This is the right half of a spring-closed hair claw, 100,000 a year; it carries an upright 2 mm pin and must grip the pin's knurled neck, 2.23 mm across halfway up the knurl and 1.9 mm long, at the top of the hinge. Measured from the hinge centre (z up): the left half's lugs fill 6 to 8.2 mm above and below; its teeth cross at z 44.5, 31.5, 1.7, −16.7 and −35.1, 36 to 42.5 mm in front; its two stop faces, at z 7.5 and 11.5 and 13 to 17 mm from the pin, must be met after 70° of opening; a 1.1 mm spring leg ends 12.6 mm to the right, 5.3 behind, at z −5.1; and a pink flower with a 20 mm hub and a 4.3 mm socket, 1.8 deep, sits 25 mm in front at z 35. Fingers squeeze it with up to 50 N, and it mustn't snag hair.

At this volume a jaw with teeth, leaves and lugs in one piece calls for injection moulding, here in cream ABS. The tool opens along the teeth, two side pins core the lug holes, and tumbling removes the seam.

The lugs are 2.2 mm thick and start 8.4 mm from the hinge centre, 0.2 mm outside the left half's. Their 2.2 mm holes let the pin's shank slip through, and the upper one grips its neck by 0.03 mm. Four teeth stand at z 38, 10.9, −7.5 and −25.9, each in a gap between the left teeth.

The flower sits on a 3 mm thick oval pad with a 4 mm peg, 1.5 mm high, which leaves 0.15 mm a side for cement. Behind the hinge, a 2.7 mm leaf is cupped to keep the finger on its outer part. Two ribs behind it, their faces 35° from the centre plane, meet the left half's squarely and take the hard squeeze. A 1.2 mm groove holds the spring leg.

CAD program (FreeCAD, mm):

```python
"""Right jaw. The pin lies on the z axis, with the hinge centre at z = 43.5; the front is toward -y, the right toward +x."""

import FreeCAD as App
import Part
from FreeCAD import Vector
from math import acos, cos, hypot, pi, radians, sin, sqrt, tan, tanh

SECTION = [(-52, 11.8), (-30, 11.7), (-15, 11.2), (-7, 9.5), (-1.5, 8.3), (2, 10), (5.5, 14.5), (9, 19.4), (12, 21.6), (17, 23.1), (26, 25.5)]
SWAY = [(-12, 2.5), (1, 0.2), (8, -0.8), (16, -1.1), (27, 0.1), (44, 0.5), (60, 0.1), (110, 0)]  # z, added to x
SWAY_FADE = (-6, -16)  # y over which the sway sets in
STEM = [(0, -45.5, -38, 4.9), (3, -44.5, -37.5, 4.4), (7, -44, -37, 3.8), (17, -43, -35.5, 4), (25, -40, -29.5, 4), (32, -31.5, -16, 4),
        (39, -18.5, -5.5, 4), (48, -12, -3, 4), (58, -13.5, -4, 4.1), (65, -17.5, -7, 4.1), (70, -21.5, -11, 3.5), (75, -24, -16, 2.3), (79, -25, -20, 2)]
FRONT_LEAF = [(24, -39, -34, 2.6), (29, -42.5, -27, 2.9), (36, -45.5, -24, 3.2), (45, -46.5, -28, 3.2), (54, -46, -35.5, 3.2), (60, -45.5, -40, 3)]
HANDLE = [(22, 1.5, 5.5, 2.7), (27, -2.5, 5.3, 2.7), (33, -7, 5.4, 2.7), (37.5, -9.5, 7.4, 2.7), (42, -9, 10.7, 2.7), (47, -8, 15.8, 2.7),
          (52, -6.5, 17.3, 2.7), (57, -1, 15.2, 2.7), (61, 2.7, 10.6, 2.7), (64, 5, 8.3, 2.7)]
VEIN_R, VEIN_DEPTH = 0.6, 0.22
VEIN_FADE = 0.85  # share of its reach at which a vein starts to run out
HANDLE_MIDRIB, LEAF_MIDRIB = (26, 57), (31, 57.5)  # z from and to
HANDLE_VEINS = [(0.08, 0.95, 11, (41.5, 57.5), (37, 58.5)), (-0.09, -0.5, 5, (36, 48), (33, 45))]
LEAF_VEINS = [(-0.18, -1.1, 11, (32, 52), (33.5, 56)), (0.16, 1, 8, (35, 52), (38.5, 55.5))]
PAD_X, PAD_Y, PAD_Z, PAD_H, PAD_T, PAD_EDGE = 10.8, -29, 80.5, 25.5, 3, 1.2
PAD_L = 31  # an oval that carries its teeth far from the pin
PAD_LEAN, PAD_TOE, PAD_BLEND = 2, 2, 8  # degrees that its top leans out and its front in; width of its blend into the middle surface
PEG_D, PEG_H, PEG_DRAFT = 4, 1.5, 5  # locates the daisy
PAD_TEETH_Z, PAD_PITCH, PAD_TEETH = 88, 6.5, [(-38.5, PAD_T / 2), (-41, 1.9), (-39.5, PAD_T / 2)]  # the left half's two tips rest on this half's pad when closed
LOW_TEETH_Z, LOW_PITCH, LOW_TEETH = 54.4, 9.2, [(-42.5, 2), (-42.5, 2.3), (-42, 2.2), (-36, 4), (-39.5, 2.8), (-40.5, 2.4)]
TOOTH_ROOT, TOOTH_TIP, TOOTH_FLARE, FLARE_L = (4.4, 3.9), (3.5, 2.9), (0.6, 0.2), 4.5  # width and thickness
SPIKE_Y, SPIKE_Z, SPIKE_TIP_X, SPIKE_ROOT, SPIKE_TIP = -18, 79.6, 3.8, (3.2, 3.1), (1.6, 1.5)
HINGE_Z, LUG_SPAN, LUG_T, LUG_PLAY = 43.5, 12, 2.2, 0.2
LUG_R, LUG_FLANK, DRAFT, PLATE_EDGE = 3.2, 2, 0.6, 0.4
INNER_LUG = (LUG_SPAN + LUG_T) / 2
OUTER_LUG = INNER_LUG + LUG_T + LUG_PLAY
GUSSET, GUSSET_Y, GUSSET_T = [(4.8, 52.4), (9, 45), (9, 52.6)], -2.8, 1.8  # x, z
OPENING = 70  # degrees until the stop ribs meet
STOP_Z, STOP_R, STOP_FOOT_Y, STOP_T, STOP_CORNER = (51, 55), (13, 17), (5, 14.5), 1.4, 1.5
FIN_Y, FIN_ROOT_Z, FIN_TIP_X, FIN_TIP_Z, FIN_ROOT, FIN_TIP = 2, 29, 3.8, 27.3, (10, 2.8), (3.4, 2.2)  # root and tip: width, thickness
PIN_D = 2
BORE = 2.2
WIRE, COIL_R, COIL_PITCH, FULL_TURNS = 1.1, 2.75, 1.12, 9
LEG_L = 13
LEG_ANGLE = 30
GROOVE_PLAY, GROOVE_PAST, GROOVE_H = 0.05, 1, 3  # each leg lies sunk in a groove of its handle
TURNS = FULL_TURNS + 2 * LEG_ANGLE / 360
COIL_H = TURNS * COIL_PITCH
SPRING_AT = Vector(0, COIL_R - (WIRE + PIN_D) / 2 - GROOVE_PLAY, HINGE_Z)  # its legs push the coil back against the pin
DAISY_Y = -25
DAISY_Z = 78.5
TEETH = [(y, top - k * pitch, short) for top, pitch, row in ((PAD_TEETH_Z, PAD_PITCH, PAD_TEETH), (LOW_TEETH_Z, LOW_PITCH, LOW_TEETH))
         for k, (y, short) in enumerate(row)]


def pad_x(y, z):
    return PAD_X + tan(radians(PAD_TOE)) * (y - PAD_Y) + tan(radians(PAD_LEAN)) * (z - PAD_Z)


def pad_plane(y=PAD_Y, z=PAD_Z):
    """The middle plane of the flower pad about a place on it, its normal outward."""
    toe, lean = tan(radians(PAD_TOE)), tan(radians(PAD_LEAN))
    along, normal = Vector(toe, 1, 0), Vector(1, -toe, -lean)
    return App.Placement(Vector(pad_x(y, z), y, z), App.Rotation(along, normal.cross(along), normal, "ZXY"))


def smooth(rows, t):
    """The other columns of rows, on a smooth curve, where the first column is t."""
    i = min(max(sum(r[0] <= t for r in rows), 1), len(rows) - 1)
    o, a, b, c = rows[max(i - 2, 0)], rows[i - 1], rows[i], rows[min(i + 1, len(rows) - 1)]
    h = b[0] - a[0]
    u = (t - a[0]) / h
    return [a[k] + (b[k] - a[k]) * ease(u, 0, 1)
            + h * u * (1 - u) * ((1 - u) * (b[k] - o[k]) / (b[0] - o[0]) - u * (c[k] - a[k]) / (c[0] - a[0])) for k in range(1, len(a))]


def ease(t, start, end):
    """Rises smoothly from 0 at start to 1 at end."""
    u = min(max((t - start) / (end - start), 0), 1)
    return u * u * (3 - 2 * u)


def rounding(angle, slimness):
    """Rises from 0 to 1 as the round end of a body does that is slimness times as long as thick."""
    return tanh(sqrt(slimness) * sin(angle)) / tanh(sqrt(slimness))


def on_jaw(y, z, height=0):
    """A point at a height over the jaw's middle surface, which is also the parting of its mould."""
    x = smooth(SECTION, y)[0] + smooth(SWAY, z)[0] * ease(y, *SWAY_FADE)
    off_pad = hypot(max(abs(y - PAD_Y) - (PAD_L - PAD_H) / 2, 0), z - PAD_Z) - PAD_H / 2
    x += (pad_x(y, z) - x) * ease(off_pad, PAD_BLEND, 0)
    return Vector(x + height * hypot(1, smooth(SECTION, y + 0.5)[0] - smooth(SECTION, y - 0.5)[0]), y, z)


def loft(rings):
    """A solid through closed wires."""
    return Part.makeLoft(rings, True, False, False, 8)


def prism(points, along):
    """A polygon, closed from its last point to its first, extruded along a vector."""
    return Part.Face(Part.makePolygon(points + points[:1])).extrude(along)


def slot(length, width, height):
    """A plate with round ends, long in x, that stands on z = 0 about the z axis."""
    r = width / 2
    x = length / 2 - r
    outline = [
        Part.LineSegment(Vector(-x, -r, 0), Vector(x, -r, 0)),
        Part.Arc(Vector(x, -r, 0), Vector(x + r, 0, 0), Vector(x, r, 0)),
        Part.LineSegment(Vector(x, r, 0), Vector(-x, r, 0)),
        Part.Arc(Vector(-x, r, 0), Vector(-x - r, 0, 0), Vector(-x, -r, 0)),
    ]
    return Part.Face(Part.Wire([c.toShape() for c in outline])).extrude(Vector(0, 0, height))


def blade(rows, sections=28, points=32):
    """A stem or leaf with round edges and ends, lofted through its rows on the jaw's middle surface."""
    start, length, rings = rows[0][0], rows[-1][0] - rows[0][0], []
    for i in range(sections):
        along = pi * (i + 0.3) / (sections - 0.4)
        z = start + length * (1 - cos(along)) / 2
        front, back, thick = smooth(rows, z)
        wide, high = (size / 2 * rounding(along, length / size) for size in (back - front, thick))
        ring = [on_jaw((front + back) / 2 + wide * cos(a), z, high * rounding(a, wide / high))
                for a in (2 * pi * (k / points - 0.25) for k in range(points))]
        curve = Part.BSplineCurve()
        curve.interpolate(Points=ring, PeriodicFlag=True, Parameters=[float(k) for k in range(points + 1)])
        rings.append(Part.Wire([curve.toShape()]))
    return loft(rings)


def vein(rows, start, end, lift):
    """A rod that follows a leaf's outer face, lift above it, between two places (across it from -1 to 1, z)."""
    spots = []
    for k in range(9):
        across, z = start[0] + (end[0] - start[0]) * k / 8, start[1] + (end[1] - start[1]) * k / 8
        front, back, thick = smooth(rows, z)
        face = thick / 2 * rounding(acos(min(abs(across), VEIN_FADE * abs(end[0]))), (back - front) / thick)
        spots.append(on_jaw((front + back) / 2 + across * (back - front) / 2, z, face + lift))
    path = Part.BSplineCurve()
    path.interpolate(spots)
    length = path.length()
    rings = []
    for k in range(9):
        u = path.parameterAtDistance(length * k / 8, path.FirstParameter)
        at, way = path.value(u), path.tangent(u)[0]
        circle = Part.Circle(at, way, VEIN_R)
        circle.XAxis = way.cross(Vector(lift, 0, 0)).cross(way)
        rings.append(Part.Wire([circle.toShape()]))
    return loft(rings)


def leaf(rows, midrib, fans):
    """A blade with a raised midrib and fans of sunk veins."""
    veins = [vein(rows, (start, z0 + (z1 - z0) * k / (count - 1)), (reach, z2 + (z3 - z2) * k / (count - 1)), VEIN_R - VEIN_DEPTH)
             for start, reach, count, (z0, z1), (z2, z3) in fans for k in range(count)]
    return blade(rows).cut(veins).fuse(vein(rows, (0, midrib[0]), (0, midrib[1]), VEIN_DEPTH - VEIN_R))


def finger(root, tip, root_size, tip_size, flare=(0, 0), sections=20):
    """A tooth, spike or fin of oval section that tapers along x from a flared root to a round tip."""
    length, ovals = root.x - tip.x, []
    for i in range(sections):
        along = pi / 2 * (1 - i / (sections - 0.6))
        u = cos(along)
        wide, thick = ((a + (b - a) * u) / 2 * rounding(along, 1.5 * length / b) + f * ease(u * length, FLARE_L, 0)
                       for a, b, f in zip(root_size, tip_size, flare))
        at = root + (tip - root) * u
        oval = Part.Ellipse(at + Vector(0, 0, wide), at + Vector(0, thick, 0), at)
        ovals.append(Part.Wire([oval.toShape()]))
    return loft(ovals)


def drafted(block, thick):
    """A round-edged plate about z = 0 that is thick at the hinge pin and grows toward +x by its draft."""
    reach = 30
    ends = [(x, thick / 2 + x * tan(radians(DRAFT))) for x in (-reach, reach)]
    outline = ends + [(x, -z) for x, z in reversed(ends)]
    wedge = prism([Vector(x, -reach, z) for x, z in outline], Vector(0, 2 * reach, 0))
    plate = block.common(wedge)
    faces = sorted(plate.Faces, key=lambda face: face.CenterOfMass.z)
    return plate.makeFillet(PLATE_EDGE, faces[0].Edges + faces[-1].Edges)


def hinge_lug():
    a = radians(LUG_FLANK)
    nose = (-LUG_R * sin(a), LUG_R * cos(a))
    flank = LUG_R + on_jaw(LUG_R, HINGE_Z).x * tan(a)
    back = [(on_jaw(y, HINGE_Z).x, y) for y in (flank, flank / 3, -flank)]
    points = [Vector(x, y, -LUG_T) for x, y in [nose, *back, (nose[0], -nose[1])]]
    edges = [Part.LineSegment(p, q).toShape() for p, q in zip(points, points[1:])]
    edges.append(Part.Arc(points[-1], Vector(-LUG_R, 0, -LUG_T), points[0]).toShape())
    block = Part.Face(Part.Wire(edges)).extrude(Vector(0, 0, 2 * LUG_T))
    return drafted(block, LUG_T)


def stop_rib():
    """Its face lies on a radius from the pin, so that it meets the other jaw's rib flat."""
    a = radians(OPENING / 2)
    foot = (STOP_FOOT_Y[0], sum(STOP_FOOT_Y) / 2, STOP_FOOT_Y[1])
    outline = [(on_jaw(y, STOP_Z[0]).x, y) for y in foot] + [(r * sin(a), r * cos(a)) for r in STOP_R[::-1]]
    block = prism([Vector(x, y, -STOP_T) for x, y in outline], Vector(0, 0, 2 * STOP_T))
    upright = [e for e in block.Edges if abs(e.Vertexes[0].Z - e.Vertexes[-1].Z) > STOP_T]
    corners = sorted(upright, key=lambda edge: edge.CenterOfMass.x)[:2]
    return drafted(block.makeFillet(STOP_CORNER, corners), STOP_T)


def jaw_body():
    """Pad, stem, veined leaves, fin, gusset and stop ribs."""
    pad = slot(PAD_L, PAD_H, PAD_T)
    pad = pad.makeFillet(PAD_EDGE, [e for e in pad.Edges if abs(e.Vertexes[0].Z - e.Vertexes[-1].Z) < PAD_T / 2])
    pad.Placement = pad_plane().multiply(App.Placement(Vector(0, 0, -PAD_T / 2), App.Rotation()))
    peg = Part.makeCone(PEG_D / 2, PEG_D / 2 - PEG_H * tan(radians(PEG_DRAFT)), PEG_H, Vector(0, 0, PAD_T / 2))
    peg.Placement = pad_plane(DAISY_Y, DAISY_Z)
    gusset = prism([Vector(x, GUSSET_Y, z) for x, z in GUSSET], Vector(0, -GUSSET_T, 0))
    body = (
        pad.fuse(peg)
        .fuse(blade(STEM))
        .fuse(leaf(FRONT_LEAF, LEAF_MIDRIB, LEAF_VEINS))
        .fuse(leaf(HANDLE, HANDLE_MIDRIB, HANDLE_VEINS))
        .fuse(finger(on_jaw(FIN_Y, FIN_ROOT_Z), Vector(FIN_TIP_X, FIN_Y, FIN_TIP_Z), FIN_ROOT, FIN_TIP))
        .fuse(gusset)
    )
    rib = stop_rib()
    for z in STOP_Z:
        body = body.fuse(rib.translated(Vector(0, 0, z)))
    return body


def spring_groove():
    """The room for the spring's leg, from the coil to past its tip."""
    a = radians(LEG_ANGLE)
    way, out = Vector(cos(a), sin(a), 0), Vector(sin(a), -cos(a), 0)
    start = SPRING_AT + out * (COIL_R + WIRE / 2 - GROOVE_H / 2) + Vector(0, 0, -COIL_H / 2)
    groove = slot(GROOVE_H, WIRE + 2 * GROOVE_PLAY, LEG_L + GROOVE_PAST)
    groove.Placement = App.Placement(start, App.Rotation(out, way.cross(out), way, "ZXY"))
    return groove


right = jaw_body()
for y, z, short in TEETH[1::2]:
    root = on_jaw(y, z)
    right = right.fuse(finger(root, Vector(short - root.x, y, z), TOOTH_ROOT, TOOTH_TIP, TOOTH_FLARE))

lug = hinge_lug()
for z in (HINGE_Z + OUTER_LUG, HINGE_Z - OUTER_LUG):
    bore = Part.makeCylinder(BORE / 2, 2 * LUG_T, Vector(0, 0, z - LUG_T))
    right = right.fuse(lug.translated(Vector(0, 0, z))).cut(bore)

right = right.cut(spring_groove())
right = right.fuse(finger(on_jaw(SPIKE_Y, SPIKE_Z), Vector(SPIKE_TIP_X, SPIKE_Y, SPIKE_Z), SPIKE_ROOT, SPIKE_TIP))

result = right
Part.show(result)
```
